In a dough roller with an adjustable gap, this gear turns about a fixed axis and drives a sliding coupling disc, which turns the movable roller.

Datum: the gear's axis and its inner face; "below" is toward the disc.
- It runs on a bronze journal of 16.9 mm. A collar on that journal lies 5.1 mm above the datum.
- It meshes 1:1 with a gear of module 1, 28 teeth and 20° pressure angle at 28 mm centres, whose teeth span 1 to 5 mm above the datum.
- The disc lies 0.15 to 3.15 mm below. It has two opposite notches, 2.9 mm wide, open at its rim and starting 7.4 mm from its centre. That centre wanders up to 2.8 mm from the gear's axis.
- A fixed plate lies 3.29 mm below.
- Torque: 4 N·m at most, turned by hand, greased.
- Quantity: 50,000 a year.

Teeth, bore and driving lugs in one piece, at this volume, point to pressed and sintered steel, hardened and oiled. Gear and lugs are pressed along one axis, with no machining.

The gear has 28 teeth of module 1 and is 5 mm wide, just under the collar. At 14 mm radius, 4 N·m is 286 N; over the 4 mm that meshes, the tooth root sees about 200 MPa. The 17 mm bore leaves 0.1 mm of play on the journal.

Two lugs, 2.8 mm wide, reach 2.8 mm down into the notches and stay 0.5 mm off the plate. They start at 10.4 mm radius, because a notch's end can come out to 7.4 + 2.8 = 10.2 mm. Each lug runs out into a tooth, so its punch lies against the die and leaves no thin web in the toothed punch. Counting only the part below the tooth roots, a lug bends at about 85 MPa.

The part in FreeCAD (millimetres):

```python
"""Front gear. Runs on the bronze journal; two lugs on its inner face drive the coupling disc.

Each lug runs out into one tooth, so that its punch lies against the die and leaves no web outside it in the toothed punch."""

import math
import FreeCAD as App
import Part
from FreeCAD import Vector


def polar(radius, angle):
    return Vector(radius * math.cos(math.radians(angle)), radius * math.sin(math.radians(angle)), 0)


ROLLER_D = 25
GAPS, THROW = (0.2, 0.55, 1.05, 1.7, 3, 5.1), 2.8  # roller gaps, and how far the movable roller's axis lies off this gear's
SPAN = ROLLER_D + GAPS[0] + THROW  # between the axes of the two gears
MODULE = 1
BACKLASH = 0.12
ROLLER_GEAR_W = 5
ROLLER_TEETH = round(SPAN / MODULE)
SLIDER_R = 15.2
LUG_W, LUG_IN, LUG_H = 2.8, 10.4, 2.8  # a lug is as wide as the pitch at the tooth roots
ECC_HOLE = 17
Z = Vector(0, 0, 1)


def upright(shape):
    return [e for e in shape.Edges if abs(e.Vertexes[0].Z - e.Vertexes[-1].Z) > 0.01]


def gear(teeth, width, bore):
    """A spur gear with 20 degree involute teeth, round a bore of the given diameter."""
    pitch = MODULE * teeth / 2
    base, root = pitch * math.cos(math.radians(20)), pitch - 1.25 * MODULE
    involute = lambda r: math.tan(math.acos(base / r)) - math.acos(base / r)
    half = lambda r: math.degrees((math.pi * MODULE - BACKLASH) / 4 / pitch + involute(pitch) - involute(r))
    flank = [polar(root - 0.25, half(base)), *(polar(r, half(r)) for r in (max(base, pitch - 0.7 * MODULE), pitch + 0.2 * MODULE, pitch + MODULE))]
    other = [Vector(p.x, -p.y, 0) for p in flank]
    outline = Part.Wire([
        Part.LineSegment(flank[1], flank[0]).toShape(),
        Part.LineSegment(flank[0], other[0]).toShape(),
        Part.LineSegment(other[0], other[1]).toShape(),
        Part.Arc(other[1], other[2], other[3]).toShape(),
        Part.LineSegment(other[3], flank[3]).toShape(),
        Part.Arc(flank[3], flank[2], flank[1]).toShape(),
    ])
    tooth = Part.Face(outline).extrude(Z * width)
    ring = Part.makeCylinder(root, width).cut(Part.makeCylinder(bore / 2, width))
    body = ring.multiFuse([tooth.rotated(Vector(), Z, 360 * i / teeth) for i in range(teeth)]).removeSplitter()
    corners = [e for e in upright(body) if abs(math.hypot(e.CenterOfMass.x, e.CenterOfMass.y) - root) < 0.01]
    return body.makeFillet(0.3 * MODULE, corners)


wheel = gear(ROLLER_TEETH, ROLLER_GEAR_W, ECC_HOLE)
lug = Part.makeBox(SLIDER_R, LUG_W, LUG_H, Vector(LUG_IN, -LUG_W / 2, -LUG_H))
lug = lug.makeFillet(0.4, upright(lug))
lug = lug.common(gear(ROLLER_TEETH, LUG_H, ECC_HOLE).translated(Vector(0, 0, -LUG_H)))

result = wheel.multiFuse([lug, lug.rotated(Vector(), Z, 180)]).removeSplitter()
Part.show(result)
```
